- Six of these end the swing of an AGV's three pivoted wheel carriers at 3° each way.
- Heights are from the top of the steel floor plate on which the stop stands, over an M6 thread in 6.35 mm plate.
- Four stops serve rockers: pivot 55 mm high and 120 mm away, lower edge at 22.9 mm when level.
- Two serve a beam: pivot 45 mm high and 110 mm away, lower edge at 22.4 mm when level.
- The edges that land are 16 mm thick.
- At the rockers, stiffening plates 14 mm high stand on both sides, 26 mm apart.
- Load: about 13 kN, when one wheel carries its whole corner.
- 1,200 a year; one part should serve all six places.

At 3° the tilted edge touches the stop's far rim first. On a rocker that rim is about 131.5 mm from the pivot, where the edge has come down 6.9 mm, from 22.9 to 16. The beam's shorter reach and lower pivot lead to the same 16 mm, so one height serves all six.

The stop is 24 mm across, which leaves 1 mm to the plates on each side. It stands 2 mm above them, so it takes the blow and they don't.

I turn it from C45 bar and zinc plate it. A counterbore 11 mm wide and 10 deep sinks the M6 screw's head 4 mm below the face, out of the edge's way. The remaining ring has about 360 mm², so 13 kN means a mean 36 MPa. The rim itself will bed in a little where the edge first lands.

CAD program (CadQuery, mm):

```python
"""Swing stop."""

import cadquery as cq

CLEAR = {3: 3.4, 4: 4.5, 5: 5.5, 6: 6.6, 8: 9, 10: 11, 12: 13}
LEAD = 0.5  # lead-in chamfer
STOP_D = 24
STOP_H = 16

STOP_BORE, STOP_SINK = 11, 10

result = (
    cq.Workplane("XY")
    .circle(STOP_D / 2)
    .extrude(STOP_H)
    .faces("<Z or >Z")
    .edges()
    .chamfer(LEAD)
    .faces(">Z")
    .workplane(origin=(0, 0, STOP_H))
    .cboreHole(CLEAR[6], STOP_BORE, STOP_SINK)
)
```
